We need the door-side half of a robot's outer body, 1,000 a year, smooth to wipe and able to take a 100 N lean. In mm from the robot's axis and the floor, it meets the other half at y = 0 and stands over a light ring whose top is 241 up, where the covers have a radius of 245. Frame brackets behind it offer flats at x = ±209.5 with M4 threads at y = -9.5, 518 and 750 up. A black front shield, 206 in radius and 304 wide, reaching down to 405, lies behind its opening and brings flanges at y = -122 with screw places at x = ±161, 480, 640 and 800 up. Cover strips 36 wide, from 420 to 785 up, lie over both seams, and a cap of 210 radius stands inside it from 845 upward.

A large visible shell at this volume is moulded, here in white ABS with a 4 mm wall, drawn away from the seam.

The foot has the ring's 245 mm radius and the wall curves in to 215 mm at 560 mm up. That leaves 211 mm inside, at least 1 mm clear of the cap. The top is cut along one plane that falls 14 degrees toward the door, so the mould's halves can shut on it.

The shield's opening is 294 mm wide, 5 mm less than the shield at each side, and a bevel leads the surface down to it. Six drafted bosses stand along the draw and take the shield's 2.9 mm screws.

At the seams, local flats inside meet the brackets. Outside, half of a 1.5 mm deep recess takes each cover strip, and four countersunk holes keep the M4 heads below its floor. Recesses and holes lie across the draw, so the mould needs a slide at each side to form them. The edge is highest at the seams, 903 mm up, so a 100 N lean there comes on one side's fixings alone. It presses the upper flat on its bracket with 100 x (903 - 518) / 232 = 166 N and pulls the lower screw with 100 x (903 - 750) / 232 = 66 N. A pull outward would put the 166 N on the one upper screw: about 6 MPa on the plastic under its head, where ABS yields near 40.

The model, in FreeCAD:

```python
"""Front body: side = -1. The dip round the cap's tongue, the lidar slot, the stop button's scoop and the button bores belong to the other half, and aren't cut here."""

import FreeCAD as App
import Part
from FreeCAD import Vector
from math import cos, pi, radians, sin, sqrt, tan

SIDES = (1, -1)
SKIRT_R = 245
RING_Z1 = 242
SEAM = 0.2
BODY_R, FLARE_Z, BODY_WALL = 215, 560, 4
FLARE_R = ((FLARE_Z - RING_Z1) ** 2 + (SKIRT_R - BODY_R) ** 2) / (2 * (SKIRT_R - BODY_R))
SHOULDER_Z, SHOULDER_SLOPE, SHOULDER_ROUND_Z, SHOULDER_ROUND = 903, 14, 822, 60
SHIELD_HALF, SHIELD_TIP_Z, SHIELD_WIDEST_Z = 147, 416, 750
BEVEL_HALF, BEVEL_TIP_Z = 161, 360
INSERT_Z0 = 420
INSERT_Z1 = 785
INSERT_W = 36
INSERT_DEPTH = 1.5
BODY_SCREW_Y, BODY_SCREW_ZS, BODY_SEAT_X, BODY_SCREW_X = 9.5, (518, 750), 209.5, 212.8
SHIELD_R = 206
SHIELD_FLANGE_Y = -122
SHIELD_SCREW_X, SHIELD_SCREW_ZS = 161, (480, 640, 800)
CAP_TOP_Z = 1000
BOSS = {2.9: (6, 2.3, 3.4), 4.2: (8.5, 3.35, 4.5)}
CLEARANCE = {3: 3.4, 4: 4.5, 5: 5.5, 6: 6.6}


def turned(profile):
    """A body of revolution about z from (radius, z) corners."""
    points = [Vector(r, 0, z) for r, z in profile]
    face = Part.Face(Part.makePolygon(points + points[:1]))
    return face.revolve(Vector(0, 0, 0), Vector(0, 0, 1), 360)


def boss(screw, length, depth):
    """A drafted boss for a thread-forming screw, its face at z = 0 and its hole cored to depth."""
    outside, pilot, _ = BOSS[screw]
    draft = tan(radians(0.55))
    return turned([(pilot / 2, 0), (outside / 2, 0), (outside / 2 + length * draft, length), (0, length), (0, depth), (pilot / 2 - depth * draft, depth)])


def front_half():
    """All that lies on one side of the seam."""
    return Part.makeBox(600, 300, 1100, Vector(-300, -SEAM - 300, 0))


SHOULDER = App.Placement(Vector(0, 0, SHOULDER_Z), App.Rotation(Vector(1, 0, 0), SHOULDER_SLOPE))


def body_radius(z):
    return BODY_R + FLARE_R - sqrt(FLARE_R ** 2 - max(FLARE_Z - z, 0) ** 2)


def body_skin(inset):
    waist, foot = Vector(BODY_R - inset, 0, FLARE_Z), Vector(SKIRT_R - inset, 0, RING_Z1)
    middle_z = (FLARE_Z + RING_Z1) / 2
    flare = Part.Arc(waist, Vector(body_radius(middle_z) - inset, 0, middle_z), foot).toShape()
    corners = [foot, Vector(0, 0, RING_Z1), Vector(0, 0, CAP_TOP_Z), Vector(BODY_R - inset, 0, CAP_TOP_Z), waist]
    lines = [Part.makeLine(a, b) for a, b in zip(corners, corners[1:])]
    return Part.Face(Part.Wire([flare] + lines)).revolve(Vector(0, 0, 0), Vector(0, 0, 1), 360)


def shield_bevel(inset):
    """The scoop that leads the body down to the shield: wide under the tip, fading out at the shoulders."""
    def on_body(half, tip_z, angle, radius=None):
        x = half * sin(radians(max(-90, min(90, angle))))
        z = SHIELD_WIDEST_Z - (SHIELD_WIDEST_Z - tip_z) * cos(radians(angle))
        return Vector(x, -sqrt(((radius or body_radius(z)) - inset) ** 2 - x ** 2), z)

    sections = []
    for angle in range(-104, 105, 13):
        fade = max(abs(angle) - 65, 0) ** 2 / 260
        inner = on_body(SHIELD_HALF, SHIELD_TIP_Z, angle, SHIELD_R + BODY_WALL + 0.6 + fade)
        outer = on_body(BEVEL_HALF, BEVEL_TIP_Z, angle)
        out = Vector(0, -30, 0)
        a = inner + (inner - outer) * 0.4
        b = outer + (outer - inner) * 0.4 + Vector(0, -fade / 4, 0)
        sections.append(Part.makePolygon([a, b, b + out, a + out + (inner - outer).normalize() * 4, a]))
    return Part.makeLoft(sections, True, False, False, 8)


def shield_outline(y, grow):
    half = SHIELD_HALF + grow
    tip = Vector(0, y, SHIELD_TIP_Z - grow)
    ellipse = Part.Ellipse(tip, Vector(half, y, SHIELD_WIDEST_Z), Vector(0, y, SHIELD_WIDEST_Z))
    bottom = Part.ArcOfEllipse(ellipse, -pi / 2, pi / 2).toShape()
    top_x, round_z = half + SHOULDER_ROUND, SHOULDER_ROUND_Z - grow

    def flank(s):
        start = Vector(s * half, y, round_z)
        middle = Vector(s * (top_x - SHOULDER_ROUND * cos(pi / 4)), y, round_z + SHOULDER_ROUND * sin(pi / 4))
        top = Vector(s * top_x, y, round_z + SHOULDER_ROUND)
        return [
            Part.makeLine(Vector(s * half, y, SHIELD_WIDEST_Z), start),
            Part.Arc(start, middle, top).toShape(),
            Part.makeLine(top, Vector(s * top_x, y, CAP_TOP_Z)),
        ]

    across = Part.makeLine(Vector(top_x, y, CAP_TOP_Z), Vector(-top_x, y, CAP_TOP_Z))
    return Part.Wire([bottom] + flank(1) + [across] + flank(-1)[::-1])


def insert_outline(x):
    r = INSERT_W / 2
    low, high = INSERT_Z0 + r, INSERT_Z1 - r
    return Part.Face(Part.Wire([
        Part.makeLine(Vector(x, r, low), Vector(x, r, high)),
        Part.Arc(Vector(x, r, high), Vector(x, 0, INSERT_Z1), Vector(x, -r, high)).toShape(),
        Part.makeLine(Vector(x, -r, high), Vector(x, -r, low)),
        Part.Arc(Vector(x, -r, low), Vector(x, 0, INSERT_Z0), Vector(x, r, low)).toShape(),
    ]))


def insert_recess(hand):
    """Half of the recess for a side insert, with its two countersunk holes."""
    recess = insert_outline(hand * (BODY_R - 10)).extrude(Vector(hand * 120, 0, 0))
    recess = recess.cut(body_skin(INSERT_DEPTH)).common(front_half())
    hole, seat = CLEARANCE[4] / 2, BODY_SEAT_X - BODY_SCREW_X
    countersink = turned([(0, seat), (hole, seat), (hole, hole - 4.5), (4.5, 0), (4.6, 4), (0, 4)])  # ISO 10642 M4
    for z in BODY_SCREW_ZS:
        place = App.Placement(Vector(hand * BODY_SCREW_X, -BODY_SCREW_Y, z), App.Rotation(Vector(0, 1, 0), hand * 90))
        recess = recess.fuse(countersink.transformed(place.toMatrix()))
    return recess.removeSplitter()


def body_form():
    above = Part.makeBox(600, 600, 300, Vector(-300, -300, 0)).transformed(SHOULDER.toMatrix())
    form = body_skin(0).common(front_half()).cut(above)
    form = form.cut(Part.makeLoft([shield_outline(-100, -1.5), shield_outline(-240, 1)], True))
    return form.cut(shield_bevel(0))


def body_core():
    core = body_skin(BODY_WALL).common(front_half())
    for s in SIDES:
        for z in BODY_SCREW_ZS:
            # seats for the side brackets
            core = core.cut(Part.makeBox(10, 80, 14, Vector(s * (BODY_SEAT_X + 5) - 5, -40, z - 7)))
    core = core.cut(shield_bevel(BODY_WALL))
    for x, z in SHIELD_SCREWS:
        depth = sqrt((body_radius(z) - BODY_WALL + 1) ** 2 - x ** 2) + SHIELD_FLANGE_Y
        place = App.Placement(Vector(x, SHIELD_FLANGE_Y, z), App.Rotation(Vector(1, 0, 0), 90))
        core = core.cut(boss(2.9, 34, depth).transformed(place.toMatrix()))
    return core


SHIELD_SCREWS = [(s * SHIELD_SCREW_X, z) for s in SIDES for z in SHIELD_SCREW_ZS]

part = body_form().cut(body_core())
for hand in SIDES:
    part = part.cut(insert_recess(hand))

result = part.removeSplitter()
Part.show(result)
```
